A tiny servo needs its underside closed: this part covers the motor's rear and the circuit board, and lets the lead out. Millimetres, z up from the base, x toward the output end, origin mid-case.

- Mates at z 6.8 with a 20 × 8.2 case whose lips hang 0.5 down, 0.32 in from the outside.
- Motor: 6 across, at x −5.82, rear rim at z 1.1; two solder tags reach z 0.7. It must not slide out.
- Board: underside at z 6.8, 6.76 wide, x −2.1 to 9.3, with wires and joints beneath. It must not drop.
- Lead: three 0.8 wires side by side, leaving at the output end just under z 6.8; users tug it.
- Two pan-head screws, heads 1.6 × 0.55, pass upward to z 17.2: 16.5 long at (−9.05, −3.15), 14 long at (9.05, 3.15). Heads may not protrude.
- Dusty, humid rooms; 200,000 a year.

Apart from closing the case, this cover has to keep the motor, the board and the lead in place, and I want no extra pieces for that. A PA6 moulding with 0.6 mm walls does it.

Two rests stop 0.15 mm short of the motor's rim, so they catch the motor without preloading it. Four ribs on the long walls end 0.15 mm under the board. The lead leaves through a slot 2.55 mm wide and 0.8 high at the rim; a rib across its floor leaves 0.65 mm for 0.8 mm wires and so grips the insulation.

The screw lengths put the seats at z 0.7 and 3.2, in open corner recesses. The underside slopes up 2.7 mm at the output end, and the higher seat keeps that head inside the slope. The front screw's boss is cut back to clear the motor. A rebate inside the rim takes the case's lips, which helps to keep dust out.

The part in CadQuery (millimetres):

```python
"""Bottom cover."""

import math
import cadquery as cq

CASE_L = 20
CASE_W = 8.2
LOW_SEAM = 6.8
CORNER_R, EDGE_R, SEAM_BREAK = 0.5, 0.15, 0.08
DRAFT = 0.5
BASE_SLOPE_L, BASE_SLOPE_H = 4.2, 2.7
WALL = 0.6
ROOM_R, POST_R = 0.3, 3.45  # inside corners: plain, and round the screws
LIP_T, LIP_H, LIP_PLAY = 0.28, 0.5, 0.06  # lapped seams, with their play a side
LIP_END_X, LIP_END_Y, LIP_END_PLAY = 5.7, 2, 0.15  # the lips stop short of the screws and the lead
RIB_T = 0.5
END_PLAY = 0.15
OUT_X = 5.8
CENTRES_A = 4.5  # output to pin A
CENTRES_B, ANGLE_B = 4.2, math.radians(10)  # pin A to pin B, which lies toward -y
OUTPUT = cq.Vector(OUT_X, 0)
PIN_A = OUTPUT - cq.Vector(CENTRES_A, 0)
PIN_B = PIN_A - cq.Vector(CENTRES_B * math.cos(ANGLE_B), CENTRES_B * math.sin(ANGLE_B))
MODULE, PINION, WHEEL = 0.15, 8, 33  # motor to gear 1
CENTRES_MOTOR = MODULE * (PINION + WHEEL) / 2  # pin B to the motor
MOTOR = cq.Vector(PIN_B.x - math.sqrt(CENTRES_MOTOR**2 - PIN_B.y**2), 0)
MOTOR_D, MOTOR_L, MOTOR_FACE = 6, 10, 11.1
MOTOR_REST_Y, MOTOR_REST_L = 3.1, 1.4
BOARD_RIBS_X, BOARD_RIB_Y = (-0.3, 3.9), 2.9
SCREW_X, SCREW_Y, RECESS_R = 9.05, 3.15, 1
SCREW_CLEAR = 1.1
FRONT_SCREW = (-1, 0.7)  # side, seat
REAR_SCREW = (1, 3.2)
SCREWS = [FRONT_SCREW, REAR_SCREW]
LEAD_D = 0.8
LEAD_SLOT_W = 3 * LEAD_D + END_PLAY
PINCH_W, PINCH_H = 0.3, 0.15  # a rib in the slot grips the insulation
UP = (True, True, False)


def level(z):
    return cq.Workplane("XY", origin=(0, 0, z))


def screw_place(side):
    return side * SCREW_X, side * SCREW_Y


def room_outline():
    """The inside of the cover; the two corners with screws are filled."""
    return (
        cq.Sketch()
        .rect(CASE_L - 2 * WALL, CASE_W - 2 * WALL)
        .vertices(">(1,1,0) or <(1,1,0)")
        .fillet(POST_R)
        .reset()
        .vertices(">(1,-1,0) or <(1,-1,0)")
        .fillet(ROOM_R)
        .reset()
    )


def lap_outline(play=0.0, end_play=0.0):
    """The outside of the seam's two L-shaped lips, or with play, of the rebate that takes them."""
    inset = WALL - LIP_T - play
    x, y = LIP_END_X + end_play + CASE_W / 2, end_play + CASE_W / 2 - LIP_END_Y
    return (
        cq.Sketch()
        .rect(CASE_L - 2 * inset, CASE_W - 2 * inset)
        .vertices()
        .fillet(ROOM_R)
        .reset()
        .push([(x, y), (-x, -y)])
        .rect(CASE_W, CASE_W, mode="s")
        .reset()
    )


def slope_wedge(length, height, inset=0.0):
    """What the sloping end takes off the case, under the output end."""
    drop = inset * math.hypot(length, height) / length
    x = CASE_L / 2 - length
    a = (x - length / 2, drop - height / 2)
    b = (x + length * 1.2, drop + height * 1.2)
    return cq.Workplane("XZ").polyline([a, (b[0], a[1]), b]).close().extrude(CASE_W, both=True)


def board_rib(x, y):
    """A rib on a long wall, under the board."""
    spread = 2 * LOW_SEAM * math.tan(math.radians(DRAFT))
    return (
        cq.Workplane("XY", origin=(x, y, -END_PLAY))
        .rect(RIB_T + spread, 2 * WALL + spread)
        .workplane(offset=LOW_SEAM)
        .rect(RIB_T, 2 * WALL)
        .loft(ruled=True)
    )


room = (
    level(LOW_SEAM)
    .placeSketch(room_outline())
    .extrude(WALL - LOW_SEAM, taper=DRAFT)
    .cut(slope_wedge(BASE_SLOPE_L, BASE_SLOPE_H, WALL))
)
room = room.edges().filter(lambda e: e.BoundingBox().zmax < LOW_SEAM - LIP_H).fillet(EDGE_R)
for side, seat in SCREWS:  # walls round the screw heads
    room = room.cut(level(0).center(*screw_place(side)).circle(RECESS_R + RIB_T).extrude(seat + WALL))
# the front one is cut back for the motor
room = room.union(
    level(MOTOR_FACE - MOTOR_L - 2 * END_PLAY)
    .center(MOTOR.x, 0)
    .circle(MOTOR_D / 2 + END_PLAY)
    .extrude(MOTOR_L / 2)
)
for x in BOARD_RIBS_X:
    for y in (-BOARD_RIB_Y - WALL, BOARD_RIB_Y + WALL):
        room = room.cut(board_rib(x, y))
# rests behind the motor's rim
room = room.cut(
    level(0)
    .pushPoints([(MOTOR.x, -MOTOR_REST_Y), (MOTOR.x, MOTOR_REST_Y)])
    .box(RIB_T, MOTOR_REST_L, MOTOR_FACE - MOTOR_L - END_PLAY, centered=UP)
)

cover = (
    level(LOW_SEAM)
    .placeSketch(cq.Sketch().rect(CASE_L, CASE_W).vertices().fillet(CORNER_R).reset())
    .extrude(-LOW_SEAM, taper=DRAFT)
    .cut(slope_wedge(BASE_SLOPE_L, BASE_SLOPE_H))
)
cover = cover.edges().filter(lambda e: e.BoundingBox().zmax < LOW_SEAM / 2).fillet(EDGE_R)
cover = cover.faces(">Z").edges().chamfer(SEAM_BREAK)
cover = cover.cut(room)

rebate = lap_outline(LIP_PLAY, LIP_END_PLAY).rect(
    CASE_L / 2, CASE_W - 2 * (WALL + LIP_PLAY), mode="s"
)  # spares the ribs
cover = cover.cut(level(LOW_SEAM).placeSketch(rebate).extrude(-LIP_H - END_PLAY))

# Slot for the lead, with the rib that pinches it against the middle case
cover = cover.cut(
    level(LOW_SEAM - LEAD_D).center(CASE_L / 2, 0).box(4 * WALL, LEAD_SLOT_W, LEAD_D, centered=UP)
)
cover = cover.union(
    level(LOW_SEAM - LEAD_D).center(CASE_L / 2 - WALL / 2, 0).box(PINCH_W, LEAD_SLOT_W, PINCH_H, centered=UP)
)

# Corner recesses for the screw heads
for side, seat in SCREWS:
    x, y = screw_place(side)
    recess = (
        level(0)
        .center(x + RECESS_R * side, y + RECESS_R * side)
        .rect(4 * RECESS_R, 4 * RECESS_R)
        .extrude(seat)
        .edges("|Z")
        .fillet(RECESS_R)
    )
    cover = cover.cut(recess)
    cover = cover.cut(level(0).center(x, y).circle(SCREW_CLEAR / 2).extrude(LOW_SEAM))

result = cover
```
